- A 46 kg battery module is lifted by a folding handle in each side wall. The wall is only 1.2 mm steel. This part backs it up from inside.
- Datum: centre of the handle, x along the wall, y up.
- Handle: its dish, 128 × 76 mm with R6 corners, passes through wall and part and needs 0.3 mm of play all round. Four M4 screws at (±72, ±46) come from outside and need threads here.
- Load: 255 N upward, which is half the module's weight and half the 60 N grip of its contacts, 49 mm outside the wall.
- Room on the wall's inside: top flange at y = 66, floor at y = -101, nuts 9 mm across flats at y = -92 and x = ±125 or ±140.
- It stays on the wall for good. Dry rooms.
- 9,000 a year.

The pull of 255 N at 49 mm is a moment of 12.5 N m. Over screw rows 92 mm apart that gives 136 N a row, or 68 N a screw. The screws could carry that easily; the thin wall round the opening is what needs help.

The part is a flat frame, laser-cut from 2 mm DC01 so that it spot-welds to the steel wall. Its four 5.4 mm holes take M4 press-in nuts. The opening is 128.6 × 76.6 mm.

The frame is 176 mm long, which leaves 23.7 mm of steel beside and above the opening and keeps clear of the nuts in the lower corners. Below, it reaches on to y = -94, 7 mm above the floor. The lifting force so enters the wall close to the floor that carries the cells. The corners are rounded to 5 mm.

The part in FreeCAD (millimetres):

```python
"""Battery doubler. Here y points down, so the long lower side lies at +y; the origin is the handle's centre."""

import FreeCAD as App
import Part
from FreeCAD import Vector

HEAVY = 2
CLINCH = {3: (4.2, 6.3, 1.5), 4: (5.4, 7.9, 2), 6: (8.7, 11, 4)}  # hole, body, height
HANDLE_L = 100
HANDLE_H = 30
HANDLE_SCREWS = [(-59, 0), (59, 0)]
HANDLE_R = 6
HANDLE_PLAY = 0.6
DISH = (128, 76)
DISH_SCREWS = [(u, v) for u in (-72, 72) for v in (-46, 46)]
HANDLE_SEATS = {"Battery": (DISH, DISH_SCREWS, 116), "Inverter": ((HANDLE_L, HANDLE_H), HANDLE_SCREWS, 88)}  # cut-out, screws, height
DOUBLERS = {"Battery": (176, 124, 32), "Inverter": (138, 48, 0)}  # length, height, and how much further it reaches down


def rounds(d, places, bottom, top):
    return [Part.makeCylinder(d / 2, top - bottom, Vector(x, y, bottom)) for x, y in places]


def window(size, place, r, bottom, top):
    """A block with rounded upright edges, centred on the place."""
    corner = Vector(place[0] - size[0] / 2, place[1] - size[1] / 2, bottom)
    block = Part.makeBox(size[0], size[1], top - bottom, corner)
    upright = [e for e in block.Edges if abs(e.Vertexes[0].Z - e.Vertexes[1].Z) > (top - bottom) / 2]
    return block.makeFillet(r, upright)


def handle_seat(kind, hole, depth=3):
    """The cutters for the handle's cut-out and its screws."""
    size, screws, _ = HANDLE_SEATS[kind]
    cutout = window([side + HANDLE_PLAY for side in size], (0, 0), HANDLE_R, -depth, depth)
    return [cutout] + rounds(hole, screws, -depth, depth)


kind = "Battery"

length, height, drop = DOUBLERS[kind]
part = window((length, height + drop), (0, drop / 2), 5, 0, HEAVY)
part = part.cut(handle_seat(kind, CLINCH[4][0]))

result = part
Part.show(result)
```
